A hand-turned wrist needs plain bearings at the top and bottom of its hub, the same piece in both places. 2,000 a year.

The hub is anodised aluminium with 37.32 mm journals. Between them it has a flange 44 mm across. The lower bearing sits in the mouth of an aluminium neck 42 mm outside. The upper one sits, upside down, in a collar lip 3 mm thick. Both seats will be bored to your outside diameter, and the hub's flange height will be set to suit you.

A wave spring presses the hub's flange up against the upper bearing with 220 N. A hanging load adds 294 N the same way. The wrist turns slowly, through 350° at most, and must feel smooth without oil, since wires and a patient's sleeve are close by.

Slow turning, low pressure and no oil point to acetal on anodised aluminium. Bronze would want grease.

The bore is 37.4 mm, 0.08 over the journal. A 1 mm wall makes the outside 39.4 mm and leaves the 42 mm neck 1.3 mm of metal. The sleeve is 2.8 mm long, so it stays inside the 3 mm lip.

A flange 0.8 mm thick and 44 mm across matches the hub's flange and takes the thrust. Spring and hanging load together are 514 N on 422 mm², or 1.2 MPa, which is little for acetal. A 0.3 mm chamfer leads the sleeve into its seat.

It is turned and bored from tube in one chucking, so bore, outside and flange face run true to each other.

The part in CadQuery (millimetres):

```python
"""Wrist bush. z = 0 is the face of the flange that bears on its seat."""

import cadquery as cq

BUSH_OD, BUSH_ID, BUSH_L, BUSH_FLANGE = 39.4, 37.4, 2.8, 0.8
HUB_FLANGE_D = 44


result = (
    cq.Workplane("XZ")
    .polyline([
        (BUSH_ID / 2, -BUSH_L),
        (BUSH_OD / 2 - 0.3, -BUSH_L),
        (BUSH_OD / 2, 0.3 - BUSH_L),
        (BUSH_OD / 2, 0),
        (HUB_FLANGE_D / 2, 0),
        (HUB_FLANGE_D / 2, BUSH_FLANGE),
        (BUSH_ID / 2, BUSH_FLANGE),
    ])
    .close()
    .revolve(360, (0, 0, 0), (0, 1, 0))
)
```
